Under a heater's hot plate, a felt pad has to be held up against a heating mat that reaches 193 °C. Design the piece that holds it and shields the electronics below. It must be earthed.

Datum: centre of the mat's underside, in mm. The pad is 116 along x, 100 along y and 12 thick, and should be pressed to 10.5. Four posts at (±45, ±58) stand on your part; their M3 studs pass through it into posts below, which clamp it. The earth lead's ring is screwed down at (-28, -56.5) into an M3 clinch nut that needs a 4.2 hole.

A thermal switch hangs beside the mat; from 1 mm below the datum down, it reaches in to x -63.5. The mat's leads are potted in a lump that hangs 3.5 below the datum, from x -76 to -58 and from y 11 to 25. A circuit board begins at y 70. We build 4,000 a year.

An earthed shield at this temperature means metal, and galvanised steel needs no coating that would insulate the earth ring. At 1 mm it is laser cut and bent twice.

The result is a shallow tray, 120 x 126 mm. Its width leaves 3.5 mm to the thermal switch, and its length takes in the posts with 5 mm from hole centre to edge. The floor lies flat on the lower posts, so the posts, and not a bend, set the 10.5 mm left for the felt.

The two long sides turn up to 6 mm overall. They stiffen the floor against the felt's push and hold the pad sideways with 1 mm of play. Their tops stay 5.5 mm below the mat, and 2 mm below its potted leads. The rims' corners are rounded to 3 mm for the hands and wires that pass them. The post holes are 3.6 mm for the M3 studs.

The part in FreeCAD (millimetres):

```python
"""Heat shield. An earthed tray that presses the insulation against the heater mat

The origin is the centre of the floor's underside, 11.5 mm below the brief's datum.
"""

import FreeCAD as App
import Part
from FreeCAD import Vector

CLEAR_M3 = 3.6
SHIELD_EARTH = (-28, -56.5)
POSTS = [(x, y) for x in (-45, 45) for y in (-58, 58)]
SHIELD_W, SHIELD_L, SHIELD_T, SHIELD_RIM, SHIELD_R = 120, 126, 1, 6, 3
CLINCH_D = 4.2


def trough(width, z, radius):
    """A block along y with its two long bottom edges rounded"""
    block = Part.makeBox(width, SHIELD_L, SHIELD_RIM, Vector(-width / 2, -SHIELD_L / 2, z))
    edges = [e for e in block.Edges
             if abs(e.CenterOfMass.z - z) < 1e-6 and abs(e.CenterOfMass.y) < 1e-6]
    return block.makeFillet(radius, edges)


t = SHIELD_T
shield = trough(SHIELD_W, 0, 2 * t).cut(trough(SHIELD_W - 2 * t, t, t))

# top corners of the two rims
corners = [e for e in shield.Edges
           if abs(e.CenterOfMass.z - SHIELD_RIM) < 1e-6
           and abs(abs(e.CenterOfMass.y) - SHIELD_L / 2) < 1e-6]
shield = shield.makeFillet(SHIELD_R, corners)

holes = [Part.makeCylinder(CLEAR_M3 / 2, 3 * t, Vector(x, y, -t)) for x, y in POSTS]
holes.append(Part.makeCylinder(CLINCH_D / 2, 3 * t, Vector(*SHIELD_EARTH, -t)))
shield = shield.cut(holes)

result = shield
Part.show(result)
```
